The thickness knob on the side of a noodle machine stands well off the painted steel shell, and the space behind it looks unfinished and collects flour. We want a piece to fill it. Measure from the shell's outer face. The knob's stem is 18 mm in diameter and passes through a 20 mm hole in the shell. The knob itself begins 25 mm out and is 48 mm across there. It turns by hand through just under one turn and must not rub. The shell is flat all round, and there is no room limit sideways. The piece has to cover the hole and take a knock from a tray. It is wiped down daily. One on each machine, 100 a year.

A thick plain ring fills the space. At this volume a mould doesn't pay, so I turn it from aluminium 6061 bar and paint it.

The bore is 18.4 mm, 0.2 mm clear of the stem all round. The knob turns freely, while the ring covers the edge of the shell's 20 mm hole. The ring is 24 mm thick, which leaves a 1 mm gap under the knob: no rubbing, and little room for flour.

The outside is 62 mm, 7 mm beyond the knob on every side, so a tray that slides along the shell meets the ring first. The outer edge has a 2 mm chamfer.

The back is flat and is glued to the shell. Nothing on it centres the ring, and 0.2 mm is soon lost, so the bore is masked from the paint and the ring is glued with the knob fitted through it and one layer of 0.15 mm tape round the stem. Once the glue has set, the knob comes out and the tape comes off. With about 2,700 mm² of contact it needs no screws, and so no more holes in the shell.

The part in CadQuery (millimetres):

```python
"""Knob bezel."""

import cadquery as cq

result = (
    cq.Workplane("XY")
    .circle(62 / 2)
    .extrude(24)
    .faces(">Z")
    .edges()
    .chamfer(2)
    .faces(">Z")
    .workplane(origin=(0, 0, 24))
    .hole(18.4)
)
```
